- Links a rail block inside a beam to an upright plate in front of it that carries a print head.
- Datum: middle of the rail block's mounting face, which looks down; X right, Y rear, Z up, mm.
- Rail block: four M3 on 20 × 20. A belt block is held from below by the same screws.
- Beam front wall: Y −18 to −16, with a slot from Z −9 to +1, 370 long. Near the left end of the travel two M2 screw tips stand 0.6 out of its front face, at Z −16. Travel is ±168.3, so 33.4 of width is free.
- Upright: 44 wide, centred on X −7, rear face at Y −23; four M3 screws from the front at X 10.5 and −24.5, Z −13 and −28, whose ends reach Y −19.5.
- Weight: up to 7 N, 70 ahead of the datum.
- If the drive runs away, the rail block runs into a rubber buffer at the end of its travel; the buffer yields, and the part stops against the slot's end with about 150 N.
- Yearly need: 400.

The part has to get through a narrow slot and then turn down, so it is an angle: a tongue under the rail block and an apron behind the upright. I choose 3 mm S235, bent once and zinc plated.

Between upright and beam there are 5 mm. The 3 mm apron leaves 2 mm to the wall. The running clearance is less: 1.5 mm behind the ends of the upright's screws, and 1.4 mm where the apron passes the two screw tips in the wall. The end of the upright's upper left screw passes those tips 0.9 in front and 0.5 above, which is 1.0 mm apart.

The tongue is 30 wide, which leaves 1.7 mm at each end of the travel. The apron is 44 wide like the upright and offset to the left to match it.

At the rail block's front edge, 13.5 from the datum, the weight gives 7 × 56.5 = 396 N mm. On 30 × 3² / 6 = 45 mm³ that is 9 MPa. If the drive runs away, the buffer, struck on its side, yields more than 1.7 mm and the tongue's edge meets the slot's end. The 150 N then bend the tongue sideways, 150 × 56.5 = 8475 N mm on 3 × 30² / 6 = 450 mm³ or 19 MPa. They also twist it, as the weight can lie about 30 above it: 150 × 30 = 4500 N mm on 30 × 3² / 3 = 90 mm³ or 50 MPa. With the weight's 9 MPa that makes √(28² + 3 × 50²) = 91 MPa, and S235 yields at 235. Stiffness and threads decide the thickness, not strength: 3 mm holds six M3 threads, so the upright's screws need no nuts in the 2 mm gap.

CAD program (CadQuery, mm):

```python
"""Carriage bracket."""

import cadquery as cq

SIDES = (-1, 1)
THICK = 2
HEAVY = 3
CLEAR = {2: 2.4, 3: 3.4, 4: 4.5, 5: 5.5}  # clearance holes
BRIDGE_H = 160
BRIDGE_D = 36
BRIDGE_MID = BRIDGE_D / 2
X_RAIL = dict(top=13, holes=(20, 20))
TONGUE_Z = BRIDGE_H - THICK - X_RAIL["top"]
UPRIGHT_W = 44
UPRIGHT_T = 4
UPRIGHT_Y = -9
UPRIGHT_Z = 111
TONGUE_W = 30
TONGUE_X = (UPRIGHT_W - TONGUE_W) / 2  # tongue and rail block lie right of the upright's middle, which lets the head run further to the left
YOKE_SLOT_X = 17.5
UPRIGHT_HOLES = [(i * YOKE_SLOT_X, z) for i in SIDES for z in (6, 21)]  # a key reaches them beside the head


def make_carriage_bracket():
    """Its tongue reaches through the beam's slot. Origin: on the tongue, under the rail block's middle."""
    front, drop = UPRIGHT_Y + UPRIGHT_T - BRIDGE_MID, TONGUE_Z - UPRIGHT_Z
    shoulder = -2.5 * HEAVY

    # tongue and bend
    tongue = (
        cq.Workplane("YZ")
        .polyline([
            (15, 0),
            (front, 0),
            (front, shoulder),
            (front + HEAVY, shoulder),
            (front + HEAVY, -HEAVY),
            (15, -HEAVY),
        ])
        .close()
        .extrude(TONGUE_W / 2, both=True)
        .edges("|X and <Y and >Z")
        .fillet(2 * HEAVY)
        .edges(cq.selectors.NearestToPointSelector((0, front + HEAVY, -HEAVY)))
        .fillet(HEAVY)
        .edges("|Z and >Y")
        .fillet(2)
    )

    # apron, square only where it runs on into the bend
    apron = (
        cq.Workplane("XZ", origin=(0, front, 0))
        .center(-TONGUE_X, (shoulder - drop) / 2)
        .rect(UPRIGHT_W, drop + shoulder)
        .extrude(-HEAVY)
        .edges("|Y and (<X or <Z)")
        .fillet(2)
    )

    block_holes = (  # MGN12H block
        cq.Workplane("XY")
        .rarray(*X_RAIL["holes"], 2, 2)
        .circle(CLEAR[3] / 2)
        .extrude(-HEAVY)
    )
    upright_holes = (
        cq.Workplane("XZ", origin=(0, front, 0))
        .pushPoints([(x - TONGUE_X, z - drop) for x, z in UPRIGHT_HOLES])
        .circle(3 / 2)
        .extrude(-HEAVY)
    )
    return tongue.union(apron).cut(block_holes).cut(upright_holes)


result = make_carriage_bracket()
```
